Holds the outer ring of a motor's fixed ball bearing in its housing. Datum: the bearing's rear face; distances run back from it.

- Bearing outside diameter 47 mm; only the outer ring may be touched
- The housing's 47 mm bore ends 1.3 mm behind the datum
- Four M4 screws come through the housing from the front, on a 57 mm circle, and end at 8 mm
- A 25 mm shaft turns through the middle at 4,000 rpm
- Free room: 85 mm across, back to the winding at 28 mm
- Thrust 200 N; dry, warm air inside the motor
- One per motor, 8,000 a year

The cap must press on the bearing and not on the housing. Its nose is 2 mm long and the bore ends at 1.3 mm, so 0.7 mm stays open under the rim and the screws' force goes into the outer ring.

The nose is 46.9 mm outside, which centres it in the bore, and 41 mm inside, which clears the seal and inner ring. Behind it the bore is 32 mm, leaving 3.5 mm all round the shaft.

The screws come from the front, so the cap is the nut. Its flange is 7 mm thick and gives each M4 screw 6 mm of thread. Thrust adds only 50 N a screw, so 6061 is strong enough. At 68 mm across, 3.5 mm of metal remains outside the threads.

All faces are round, so it is turned from tube in one chucking, parted off and tapped in a jig.

The model, in CadQuery:

```python
"""Bearing cap. Its nose bears on the outer ring of the fixed bearing at z = 0."""

import cadquery as cq

LEAD_IN = 0.5
CAP_PCD = 57
CAP_D, CAP_BORE, CAP_T, CAP_NOSE, CAP_NOSE_D, CAP_NOSE_BORE = 68, 32, 7, 2, 46.9, 41

back, nose, rim = -CAP_NOSE - CAP_T, CAP_NOSE_D / 2, CAP_D / 2
cap = (
    cq.Workplane("XZ")
    .polyline([
        (CAP_NOSE_BORE / 2, 0),
        (nose - LEAD_IN, 0),
        (nose, -LEAD_IN),
        (nose, -CAP_NOSE),
        (rim - LEAD_IN, -CAP_NOSE),
        (rim, -CAP_NOSE - LEAD_IN),
        (rim, back),
        (CAP_BORE / 2, back),
        (CAP_BORE / 2, -CAP_NOSE),
        (CAP_NOSE_BORE / 2, -CAP_NOSE),
    ])
    .close()
    .revolve(360, (0, 0), (0, 1))
    .faces("<Z")
    .workplane(origin=(0, 0, 0))
    .polarArray(CAP_PCD / 2, 0, 360, 4)
    .hole(4)
)

result = cap
```
